Lower housing of a pad drive in a window robot. Datum: output axis at the glass, z off the glass; mm.
- Carry an 8 mm shaft in two 688 bearings (8 x 16 x 5), from z 19.5 and 34.5; their inner rings are glued to the shaft, whose collar bears on the lower one; the gear hub stays 0.2 above the upper one.
- Pass a 20.3 hole in the duct's roof (z 28 to 30), sealed by a 20 x 1.5 O-ring.
- Stand at z 30 on bosses for 2.9 screws: (-10.4, -31.9), (23, -20.7), (10, 53.5).
- House a 45.4 gear on the axis, and a 27 worm wheel on a 4 mm dowel at (13.1, 24.7), from z 31.4.
- Hold a worm along x at y 41, z 38: 683 bearing (3 x 7 x 3) at x 22 to 25, thrust 46 N; motor plate 32 x 13.6 x 1.2 at x -3.
- Meet the lid at z 38; its screws: (27.7, 7.4), (-24.9, 14.4).
- Peak output 2 N m. No hand setting.
- 60,000 a year.

Gears and bearings may not be set by hand, so this one moulding fixes the shaft, the dowel and half of the worm's seat. Glass-filled nylon keeps their distances under load better than plain nylon would.

The split runs through the worm's axis, so motor, plate, worm and bearing drop in as one unit. The 683's half seat has a shoulder at each end and takes the 46 N both ways.

A neck about 20 mm across goes down through the duct's roof. Its two seats are 15.9 mm, a press fit for the 16 mm bearings, with a shoulder about 1 mm wide between them. The mould's two core pins meet and centre each other, so the seats come out in line.

The dowel is pressed 3.4 mm deep into its own boss. Most walls are 2 mm. Three ears let the long screws through to the bosses below, and two have 2.45 mm pilots for the lid.

The model, in CadQuery:

```python
"""Gear case."""

import math
import cadquery as cq

WALL = 2
DRAFT = 1
LEAD_IN = 0.3
DUCT_TOP = 30
MODULE = 1
WHEEL_TEETH, PINION_TEETH, GEAR_TEETH, WORM_PD = 25, 12, 44, 7.5
SHIFT = 0.3
CLUSTER_ANGLE = 62
WORM_Z = 38
CASE_FLOOR = 32
MOTOR_X = -3
MOTOR_D = 27.7
PLATE_W = 32
PLATE_H = 13.6
PLATE_T = 1.2
JOURNAL_FROM = 25
BEARING_Z, BEARING_D, BEARING_W, NECK_D = (19.5, 34.5), 16, 5, 20  # seats of two 688 bearings
DOWEL_D = 4
DOWEL_Z = 31.4
DOWEL_BOSS_Z = 34.8
TIGHT = 0.1
DOWEL_TIGHT = 0.03
CLEAR_D = 3.2
BOSS_D = 6
FILLED_PILOT = 2.45  # in glass-filled nylon


def polar(r, angle):
    return r * math.cos(math.radians(angle)), r * math.sin(math.radians(angle))


def lean(height, angle=DRAFT):
    return abs(height) * math.tan(math.radians(angle))


CLUSTER_AT = polar(MODULE * (PINION_TEETH + GEAR_TEETH) / 2, CLUSTER_ANGLE)
WORM_Y = CLUSTER_AT[1] + (MODULE * WHEEL_TEETH + WORM_PD) / 2
MOUNT_EARS = [(polar(33.5, -108), (0, 0)), (polar(31, -42), (0, 0)), ((10, 53.5), (10, WORM_Y))]  # screw, root of its ear
LID_EARS = [(polar(28.7, angle), (0, 0)) for angle in (15, 150)]


def rect(x0, x1, width, r=0):
    """A rectangle from x0 to x1, centred on the worm's axis."""
    sketch = cq.Sketch().push([((x0 + x1) / 2, WORM_Y)]).rect(x1 - x0, width).reset()
    return sketch.vertices().fillet(r).reset() if r else sketch


def oblong(a, b, width):
    """A slot between the centres a and b."""
    dx, dy = b[0] - a[0], b[1] - a[1]
    middle = ((a[0] + b[0]) / 2, (a[1] + b[1]) / 2)
    return cq.Sketch().push([middle]).slot(math.hypot(dx, dy), width, math.degrees(math.atan2(dy, dx))).reset()


def prism(sketch, z1, draft=DRAFT):
    """Extrudes a sketch from the split at the worm's axis down to z1; it narrows toward z1 by the draft."""
    return cq.Workplane("XY").placeSketch(sketch).extrude(WORM_Z - z1, taper=draft).mirror("XY").translate((0, 0, WORM_Z))


def cone(at, r0, r1, z0, z1):
    return cq.Workplane(obj=cq.Solid.makeCone(r0, r1, abs(z1 - z0), cq.Vector(*at, z0), cq.Vector(0, 0, z1 - z0)))


def rounds(at, d, z0, z1):
    """A boss or cored hole: d across at z1, and wider by the draft toward z0."""
    return cone(at, d / 2 + lean(z1 - z0), d / 2, z0, z1)


def holes(places, d, z0, z1):
    return cq.Workplane("XY", origin=(0, 0, z0)).pushPoints(places).circle(d / 2).extrude(z1 - z0)


def lead_in(at, d, z, way):
    """Chamfers the mouth of a hole that runs from z upward (way 1) or downward (-1)."""
    return cone(at, d / 2 + LEAD_IN, d / 2 - 0.2, z, z + way * (LEAD_IN + 0.2))


ORIGIN = (0, 0)
GEAR_ROOM = MODULE * (GEAR_TEETH + 2 - 2 * SHIFT) + 1.4
WHEEL_ROOM = MODULE * (WHEEL_TEETH + 2) + 1.6
JOURNAL_X = MOTOR_X + JOURNAL_FROM
TROUGH_W, HEADS_W = 13.2, 22.4


def plate_slot(grow=0):
    return rect(MOTOR_X - 0.1 - grow, MOTOR_X + PLATE_T + 0.1 + grow, PLATE_W + 0.3 + 2 * grow)


rooms = [(MOTOR_X + 1, JOURNAL_X - 1.2, TROUGH_W), (MOTOR_X + 1, MOTOR_X + 4.4, HEADS_W)]
bowls = [(ORIGIN, GEAR_ROOM - 2 * lean(DUCT_TOP - WORM_Z)), (CLUSTER_AT, WHEEL_ROOM - 2 * lean(DUCT_TOP - WORM_Z))]

# Walls, from the split at the worm's axis down
case = prism(plate_slot(1.7), DUCT_TOP)
for at, d in bowls:
    case = case.union(rounds(at, d + 2 * WALL, WORM_Z, DUCT_TOP))
for x0, x1, width in rooms:
    case = case.union(prism(rect(x0, x1 + WALL, width + 2 * WALL, 1), DUCT_TOP))
for at, root in MOUNT_EARS + LID_EARS:
    case = case.union(rounds(at, BOSS_D + 0.2, WORM_Z, DUCT_TOP))
    case = case.union(prism(oblong(at, root, 2.4), DUCT_TOP))

# Half of the seat for the worm's bearing 683 (3 x 7 x 3), which takes its thrust both ways
axis = cq.Workplane("YZ", origin=(JOURNAL_X, WORM_Y, WORM_Z))
case = case.union(axis.moveTo(-5.5, 0).threePointArc((0, -5.5), (5.5, 0)).close().extrude(5.3))

for at, d in bowls:
    case = case.cut(rounds(at, d, WORM_Z, DUCT_TOP + WALL))
for x0, x1, width in rooms:
    case = case.cut(prism(rect(x0, x1, width), DUCT_TOP + WALL))
case = case.cut(axis.workplane(offset=-0.1).circle(7 / 2).extrude(3.2))
case = case.cut(axis.workplane(offset=-2).circle(5.4 / 2).extrude(5.7))
case = case.cut(prism(plate_slot(), WORM_Z - (PLATE_H / 2 + 0.05), 0.5))
case = case.cut(prism(rect(MOTOR_X - 5, MOTOR_X + 0.2, MOTOR_D + 0.8), DUCT_TOP))
case = case.cut(holes([at for at, _ in MOUNT_EARS], CLEAR_D, DUCT_TOP, WORM_Z))
case = case.cut(holes([at for at, _ in LID_EARS], FILLED_PILOT, DUCT_TOP, WORM_Z))

# Neck with the seats of two bearings 688 (8 x 16 x 5), whose rubber seals keep the suction in.
# They are moulded to size, in line, with a shoulder between them; the shaft's collar bears on the lower bearing, and the gear's hub stays 0.2 off the upper one
lower, upper = BEARING_Z
case = case.union(rounds(ORIGIN, NECK_D - 2 * lean(DUCT_TOP - lower), DUCT_TOP, lower))
case = case.union(rounds(ORIGIN, NECK_D - 0.4, CASE_FLOOR, upper + BEARING_W))
for z in BEARING_Z:
    case = case.cut(holes([ORIGIN], BEARING_D - TIGHT, z, z + BEARING_W))
case = case.cut(rounds(ORIGIN, BEARING_D - 2.2, upper, lower + BEARING_W))
for z, way in ((lower, 1), (upper + BEARING_W, -1)):
    case = case.cut(lead_in(ORIGIN, BEARING_D, z, way))

case = case.union(rounds(CLUSTER_AT, DOWEL_D + 3.6, CASE_FLOOR, DOWEL_BOSS_Z))
case = case.cut(holes([CLUSTER_AT], DOWEL_D - DOWEL_TIGHT, DOWEL_Z, WORM_Z))
case = case.cut(lead_in(CLUSTER_AT, DOWEL_D, DOWEL_BOSS_Z, -1))

result = case
```
